Twin connecting rods turn an exoskeleton's hip: they link a sliding carriage to a crank. Design one that fits either side of the pair.

Take the carriage axis as origin, with x toward the crank pin, 110 mm away, and y away from the joint's pivot. The carriage has a 22 mm trunnion in a bush 25 mm outside and 4 mm wide. The crank pin's end is 8 mm. The rod has the space from the crank pin's shoulder, 14 mm off the middle plane, to a wall at 18.8 mm.

At full flexion the line between the axes passes 22 mm from the pivot, 39 mm short of the crank pin. A fixed bearing boss of 19 mm radius stands round the pivot there. Round the boss the housing is thicker, up to 15 mm off the middle plane; the edge of that land then reaches (77, -0.8) and (91, -2.6). A guard between the rods takes M3 screws at (55, 9) and (72, 8).

Each rod pushes or pulls with up to 3.4 kN at peak torque, and less than half of that at every step. 400 a year.

A straight rod 14 mm wide would come within 22 - 7 = 15 mm of the pivot and hit the 19 mm boss. So the rod is bowed outward by 9 mm at its middle. Beside the pivot that adds 8 mm and clears the boss by about 4 mm. The tightest spot is the land's edge at x = 91: the rod's inner edge lies at y = -1.8 there, 0.8 mm clear.

The bow costs bending: 3.4 kN × 9 mm is 31 Nm. With the pull itself, and a screw hole at that section, the stress is about 340 MPa. That calls for tempered 42CrMo4, milled to 4 mm and blackened. It leaves 0.8 mm to the wall.

The carriage eye is 34 mm across round a 25 mm bush bore, and runs into the shank at a 30 mm radius to avoid a notch. The pin eye is 19 mm across, reamed 8 mm. The guard's screw holes lie near the shank's middle line, where bending is least. They are countersunk on both faces, so heads lie flush whichever way the rod is fitted. Two 5 mm slots along the middle save mass.

The part in FreeCAD (millimetres):

```python
"""Hip rod. Bowed to pass the pivot bearing; the carriage's eye is at the origin."""

import math
import FreeCAD as App
import Part
from FreeCAD import Vector

HIP_ROD, HIP_BOW = 110, 9
HIP_TIES = ((38, 8), (55, 9))
PIN_END = 8
ROD_T = 4
ROD_WIDTH = 14
ROD_EYE = 9.5
ROD_SLOT_W, ROD_SLOTS = 5, ((30, 45), (82, 97))   # along the rod's middle, from the carriage
ROD_BUSH = 25
BUSH_EYE = 17
EYE_BLEND = 30
CLEAR = {3: 3.4}
Z = Vector(0, 0, 1)


def towards(a, b, distance):
    """The point at a distance from a on the way to b."""
    return a + (b - a) * (distance / (b - a).Length)


def arc(a, middle, b):
    return Part.Arc(a, middle, b).toShape()


def blend(r, eye, eye_r, bow_centre, bow_r, hollow):
    """Start, middle and end of the arc that rounds the inside corner from an eye to a bowed edge.
    hollow: the edge is the concave one, with the arc inside its circle."""
    d1, d2 = eye_r + r, bow_r - r if hollow else bow_r + r
    span = (bow_centre - eye).Length
    u = (bow_centre - eye) * (1 / span)
    side = Vector(-u.y, u.x, 0) * (1 if eye.x < bow_centre.x else -1)
    along = (d1 ** 2 - d2 ** 2 + span ** 2) / (2 * span)
    centre = eye + u * along + side * math.sqrt(d1 ** 2 - along ** 2)
    a, b = towards(eye, centre, eye_r), towards(bow_centre, centre, bow_r)
    return a, towards(centre, (a + b) * 0.5, r), b


def slot(a, b, width):
    """A slot through the rod, with its ends' centres at a and b."""
    u = (b - a) * (width / 2 / (b - a).Length)
    n = Vector(-u.y, u.x, 0)
    wire = Part.Wire([
        Part.LineSegment(a - n, b - n).toShape(),
        arc(b - n, b + u, b + n),
        Part.LineSegment(b + n, a + n).toShape(),
        arc(a + n, a - u, a - n),
    ])
    return Part.Face(wire).extrude(Z * ROD_T)


def hole(shape, u, v, d, sink, both=False):
    """Cuts a hole through the rod. sink: diameter of a 90 degree mouth on the top, or on both faces."""
    r, depth = d / 2, (sink - d) / 2
    shape = shape.cut(Part.makeCylinder(r, ROD_T, Vector(u, v, 0)))
    shape = shape.cut(Part.makeCone(r, sink / 2, depth, Vector(u, v, ROD_T - depth)))
    if both:
        shape = shape.cut(Part.makeCone(sink / 2, r, depth, Vector(u, v, 0)))
    return shape


def rod_ties():
    """Where the twin rods are screwed to the shield between them."""
    return [(HIP_ROD - s, v) for s, v in HIP_TIES]


half, length = ROD_WIDTH / 2, HIP_ROD

# both long edges are arcs of the same radius
bow_r = (length ** 2 / 4 + HIP_BOW ** 2) / (2 * HIP_BOW)
lower = Vector(length / 2, HIP_BOW - half - bow_r, 0)
upper = Vector(length / 2, HIP_BOW + half - bow_r, 0)
bush, pin = Vector(0, 0, 0), Vector(length, 0, 0)

bush_lower = blend(EYE_BLEND, bush, BUSH_EYE, lower, bow_r, True)
bush_upper = blend(EYE_BLEND, bush, BUSH_EYE, upper, bow_r, False)
pin_lower = blend(7, pin, ROD_EYE, lower, bow_r, True)
pin_upper = blend(7, pin, ROD_EYE, upper, bow_r, False)

outline = Part.Wire([
    arc(bush_upper[0], Vector(-BUSH_EYE, 0, 0), bush_lower[0]),
    arc(*bush_lower),
    arc(bush_lower[2], Vector(length / 2, HIP_BOW - half, 0), pin_lower[2]),
    arc(*reversed(pin_lower)),
    arc(pin_lower[0], Vector(length + ROD_EYE, 0, 0), pin_upper[0]),
    arc(*pin_upper),
    arc(pin_upper[2], Vector(length / 2, HIP_BOW + half, 0), bush_upper[2]),
    arc(*reversed(bush_upper)),
])
part = Part.Face(outline).extrude(Z * ROD_T)

for ends in ROD_SLOTS:
    a, b = [Vector(x, 4 * HIP_BOW * x * (length - x) / length ** 2, 0) for x in ends]
    part = part.cut(slot(a, b, ROD_SLOT_W))
part = hole(part, 0, 0, ROD_BUSH, ROD_BUSH + 0.6)
part = hole(part, length, 0, PIN_END, PIN_END + 0.8)   # H7, with a lead-in
for u, v in rod_ties():   # sunk on both faces, so that one rod serves either side
    part = hole(part, u, v, CLEAR[3], 2.24 * 3, both=True)   # for ISO 10642

result = part
Part.show(result)
```
